This frame hangs a drone's body on the front pair of wing bolts. Heights and widths are from the body's axis.

- **Shells:** inside radius 102.4 mm, joined to the frame all round below the wing.
- **Wing:** two feet rest at height 66.5, at ±52. An M6 bolt through each reaches 10 mm down.
- **Battery tray:** 132 wide, 4 thick, underside at −56, with slots for 16 mm tabs at ±45.
- **Battery:** 128 wide, passes through up to height 24.
- **Shelf:** 84 wide, underside at 34. It passes through with heavy leads above it.
- **Cable bushes:** 12 mm outside, at ±66, height 51.

In a hard landing on the nose leg, each foot presses down with an estimated 1.4 kN. In a 2.5 g pull-up each bolt pulls about 230 N, because the body's centre of gravity lies ahead of this pair. Along the body there is 15 mm of room.

The bolts need real threads in the frame's edge, which rules out plywood. I take 10 mm plate of 6061-T6, laser-cut, then drill and tap M6 from the top edge, 17 mm deep.

The outline is a ring of 102.3 mm radius with a 10 mm rim, cut off level at 66.5 for the feet. A sill at −56 carries the tray, and two tabs on it set the frame's station. The battery passes 2 mm under the cross bar.

The bar spans heights 26 to 66.5. Its window, 84.6 mm wide, lets shelf and leads through and leaves 8 mm above and below. The bolts stand outside the window, in solid metal.

A foot's 1.4 kN acts about 36 mm inside the rim. The two 8 × 10 mm strips, 32.5 mm apart, take that moment as a couple: 1,400 × 36 / 32.5 / 80 = 19 MPa. Thread and room for the holes set the thickness, not stress.

The model, in CadQuery:

```python
"""Front wing frame, drawn flat: x runs across the body and y up, both from its axis; z runs along the body."""

import math
import cadquery as cq

SIDES = (1, -1)  # port, starboard
BOND = 0.1  # glue line under a formed shell
AXIS_Z = 230
NOSE_Y, WAIST_Y, TAIL_Y, HULL_R = -714, -60, 689, 104
NOSE_FULLNESS, TAIL_FULLNESS = (2.6, 0.42), (1.8, 0.72)
SHELL = 1.3
TRAY_T = 4
FRAME_RIM, WING_FRAME_T = 10, 10
TRAY_Z = -56
TRAY_W = 132
FRAME_TAB, FRAME_TAB_X = 16, 45  # the frames' tabs in its slots set their stations
CABLE_WAY = (66, 51)  # in the wing frames
FRAME_BUSH = (10, 12, 15, 18)
SHELF_Z = 34
SHELF_W = 84
CROSS_BAR = 8
TOP_BAR = 8
WING_Y, WING_Z = -68, 307
ROOT_RIB_X = 52
FOOT_Z = -10.5
WING_BOLTS_Y = (38, 185)


def hull_radius(y):
    end, (p, q) = (NOSE_Y, NOSE_FULLNESS) if y < WAIST_Y else (TAIL_Y, TAIL_FULLNESS)
    return HULL_R * max(1 - ((y - WAIST_Y) / (end - WAIST_Y)) ** p, 0) ** q


def hull_slope(y):
    return (hull_radius(y + 0.05) - hull_radius(y - 0.05)) / 0.1


def inner_radius(y, inset):
    return hull_radius(y) - inset * math.hypot(1, hull_slope(y))


def seat_radius(y, thickness, inset=SHELL + BOND):
    """The largest disc of that thickness that stands inside the shells at y."""
    return round(min(inner_radius(y, inset), inner_radius(y + thickness, inset)), 2)


WING_FRAMES_Y = [WING_Y + y - WING_FRAME_T / 2 for y in WING_BOLTS_Y]
FRAME_TOP = WING_Z + FOOT_Z - AXIS_Z
TRAY_TOP = TRAY_Z + TRAY_T


def band(low, high, width=400):
    return (
        cq.Workplane("XY")
        .box(width, high - low, WING_FRAME_T, centered=(True, False, False))
        .translate((0, low, 0))
    )


def wing_frame(y):
    """A ring whose sill carries the battery tray, with a cross bar under the wing."""
    r = seat_radius(y, WING_FRAME_T)
    disc = cq.Workplane("XY").circle(r - 1).extrude(WING_FRAME_T)
    frame = (
        cq.Workplane("XY")
        .circle(r)
        .circle(r - FRAME_RIM)
        .extrude(WING_FRAME_T)
        .union(disc.intersect(band(TRAY_Z - FRAME_RIM, TRAY_Z)))
        .cut(band(TRAY_Z, TRAY_Z + 20, TRAY_W + 0.6))
    )
    for s in SIDES:
        frame = frame.union(band(TRAY_Z - 1, TRAY_TOP - 0.2, FRAME_TAB).translate((s * FRAME_TAB_X, 0, 0)))
    cable_ways = (
        cq.Workplane("XY")
        .pushPoints([(s * CABLE_WAY[0], CABLE_WAY[1]) for s in SIDES])
        .circle(FRAME_BUSH[1] / 2 + BOND)
        .extrude(WING_FRAME_T)
    )
    return (
        frame.union(disc.intersect(band(SHELF_Z - CROSS_BAR, FRAME_TOP)))
        .cut(band(FRAME_TOP, 200))
        .cut(band(SHELF_Z, FRAME_TOP - TOP_BAR, SHELF_W + 0.6))
        .cut(cable_ways)
    )


y = WING_FRAMES_Y[0]

bolt_holes = (
    cq.Workplane("XZ", origin=(0, FRAME_TOP, WING_FRAME_T / 2))
    .pushPoints([(s * ROOT_RIB_X, 0) for s in SIDES])
    .circle(6 / 2)
    .extrude(17)
)

result = wing_frame(y).cut(bolt_holes)
```
